- Takes drive from a belt pulley to a bevel gear inside a robot's wrist.
- Datum: the apex where the two bevel axes meet; positions run outward along the shaft.
- Bevel gear: bore 19 with a 6 mm keyway, hub ending at 46. Its teeth push with about 1.6 kN at 26.
- Two 6005 ball bearings (25 x 47 x 12), at 47 to 59 and 125 to 137.
- Shaft seal for Ø24, at 141 to 148, with grease on its inner side.
- Belt pulley: bore 19 with a 6 mm keyway, at 157 to 179. The belt pulls 480 N at 154.
- Torque up to 38 N m in both directions, at up to 3000 rpm.
- The cover over the shaft's end begins at 189.
- The pulley comes off in service; the gear stays on.
- Quantity: 300 a year.

The worst section is the gear seat's keyway beside the first bearing. Treated as a Ø15.5 core, it sees 1.6 kN at 20 mm of lever and 38 N m of torque, about 130 MPa combined. 42CrMo4 carries that reversing load with room to spare, and it can be induction-hardened for the seal. The shaft is turned, keyed, hardened and ground. Each end has a 60° centre, 3 mm deep: with one in the pulley end only, the seats couldn't be ground between centres, as their common axis needs.

A Ø30 collar fills the space from 59 to 125, and each bearing is pressed against one end of it. The journals are Ø25.01 for a light press fit. The seal's track is Ø24, so the outer bearing passes over it without scratching it. The seal goes on lip first over the track's edge at 157. A 0.5 mm chamfer there, down to Ø23, could cut the lip, so a 20° lead-in runs down to Ø21.5, 1.5 mm slimmer. It is 3.4 mm long, begins 5.6 mm beyond the seal, and leaves the pulley a shoulder 1.25 mm wide.

The two ends differ on purpose. The gear seat is Ø19.04, a press fit; the pulley seat is Ø18.99, so the pulley slides off. Both keyways take 22 mm keys, 3.5 mm deep. Each key bears on 16 mm of straight flank, 2.5 mm high in the hub, so 38 N m presses it with about 100 MPa, which steel hubs carry. The shaft ends at 181, 8 mm under the cover.

CAD program (CadQuery, mm):

```python
"""Cross shaft."""

import math
import cadquery as cq

KEY = (6, 6, 3.5)  # DIN 6885: width, height, depth in the shaft
MITRE_END = 46  # from the apex to the hub's end
PULLEY_SEAT = 157
PULLEY_END = 179
SHAFT_D, SHAFT_END_D, TRACK_D, COLLAR_D, KEY_LENGTH = 25, 19, 24, 30, 22
B_W = 12
CROSS_BEARINGS = (47, 125)

END_D, GEAR_SEAT_D, JOURNAL_D = SHAFT_END_D - 0.01, SHAFT_END_D + 0.04, SHAFT_D + 0.01  # g6, s6, k5
START, END = 21, PULLEY_END + 2
KEYS = (23, PULLEY_SEAT + 1)  # where its keys begin
KEY_FLOOR, CENTRE_HOLE = SHAFT_END_D / 2 - KEY[2], 3
LEAD_D, LEAD_SLOPE = 21.5, math.tan(math.radians(20))  # the cone that leads the seal's lip onto its track: its small end, and its slope

c = 0.5
z0, z1 = CROSS_BEARINGS
centre_r = CENTRE_HOLE * math.tan(math.radians(30))

# The (r, z) points of the stepped shaft, with its outside corners chamfered
section = [
    (0, START + CENTRE_HOLE),
    (centre_r, START),
    (GEAR_SEAT_D / 2 - c, START),
    (GEAR_SEAT_D / 2, START + c),
    (GEAR_SEAT_D / 2, MITRE_END),
    (JOURNAL_D / 2 - c, MITRE_END),
    (JOURNAL_D / 2, MITRE_END + c),
    (JOURNAL_D / 2, z0 + B_W),
    (COLLAR_D / 2 - c, z0 + B_W),
    (COLLAR_D / 2, z0 + B_W + c),
    (COLLAR_D / 2, z1 - c),
    (COLLAR_D / 2 - c, z1),
    (JOURNAL_D / 2, z1),
    (JOURNAL_D / 2, z1 + B_W + 2),
    (TRACK_D / 2, z1 + B_W + 2),
    (TRACK_D / 2, PULLEY_SEAT - (TRACK_D - LEAD_D) / 2 / LEAD_SLOPE),
    (LEAD_D / 2, PULLEY_SEAT),
    (END_D / 2, PULLEY_SEAT),
    (END_D / 2, END - c),
    (END_D / 2 - c, END),
    (centre_r, END),
    (0, END - CENTRE_HOLE),
]

shaft = cq.Workplane("XZ").polyline(section).close().revolve(360, (0, 0, 0), (0, 1, 0))

keyways = (
    cq.Workplane("YZ")
    .workplane(offset=KEY_FLOOR)
    .pushPoints([(0, z + KEY_LENGTH / 2) for z in KEYS])
    .slot2D(KEY_LENGTH, KEY[0], 90)
    .extrude(12)
)

result = shaft.cut(keyways)
```
